Under the deck of an engine carrier, load rollers turn on fixed pins whose flats press up against the deck's underside; this part holds the ends of two neighbouring pins in place and guides the rollers sideways. Measured from the underside, the pin axes lie 5 mm below it and 96 mm apart, one of them 0.4 mm higher, with ends 22 mm in diameter and 20 mm long. The rollers sit in an opening 200 mm long, centred between the pins, and the floor is 50 mm below the deck, of which 15 mm must stay free. When the vehicle turns, the rollers push sideways with about 4 kN; 160 pieces a year.

Since the pins' flats carry the weight, this part only has to stop them from dropping, shifting and turning. Two slots open to the top do that. They are 22.4 wide for the 22 mm ends, and leave 0.2 below the lower pin and 0.6 below the higher one.

It is laser-cut from 19.05 mm S235, which nearly fills the 20 mm pin ends and gives the rollers a broad face to run against. Below the slots 11.8 mm of steel remains, and the belly reaches 28 down, so 22 stays free above the floor.

The ears are only 12 high, which tucks the screw heads up beside the belly. Their two cross-drilled holes for M10 are 226 apart, beyond the ends of the roller opening. Two M10 screws clamp with about 50 kN, and friction at 0.15 holds 7.5 kN against the 4 kN push.

The model, in OpenSCAD:

```openscad
// Keeper, drawn lying flat: y = 0 is the deck's underside, +Y points up in the vehicle, and up runs through the plate's thickness. x = 0 is midway between the pins.

$fn = 96;
eps = 0.01;

PLATE_19 = 19.05;
CLEAR_10 = 11;  // ISO 273 medium
SIDES = [-1, 1];

GROUND_GAP = 50;
ROLLER_TANDEM = 96;
ROLLER_D = 90;
PIN_END_D = 22;
PIN_FLAT = GROUND_GAP - ROLLER_D / 2;  // the flats bear on the deck frame
KEEPER_L = 256;
KEEPER_EAR = 12;
KEEPER_HIGH = 28;
KEEPER_BELLY = ROLLER_TANDEM + 60;
KEEPER_PITCH = 226;

ear = KEEPER_L / 2;
belly = KEEPER_BELLY / 2;

module slot_overall(length, width) {
    hull()
        for (s = SIDES)
            translate([0, s * (length - width) / 2])
                circle(d = width);
}

module profile() {
    difference() {
        polygon([
            [-ear, 0],
            [-ear, -KEEPER_EAR],
            [-belly - 5, -KEEPER_EAR],
            [-belly + 10, -KEEPER_HIGH],
            [belly - 10, -KEEPER_HIGH],
            [belly + 5, -KEEPER_EAR],
            [ear, -KEEPER_EAR],
            [ear, 0]
        ]);
        for (s = SIDES)
            translate([s * ROLLER_TANDEM / 2, PIN_END_D / 2 - PIN_FLAT])
                slot_overall(2 * PIN_END_D + 0.4, PIN_END_D + 0.4);
    }
}

module keeper() {
    difference() {
        linear_extrude(PLATE_19)
            profile();
        for (s = SIDES)
            translate([s * KEEPER_PITCH / 2, eps, PLATE_19 / 2])
                rotate([90, 0, 0])
                    cylinder(d = CLEAR_10, h = KEEPER_EAR + 2 * eps);
    }
}

keeper();
```
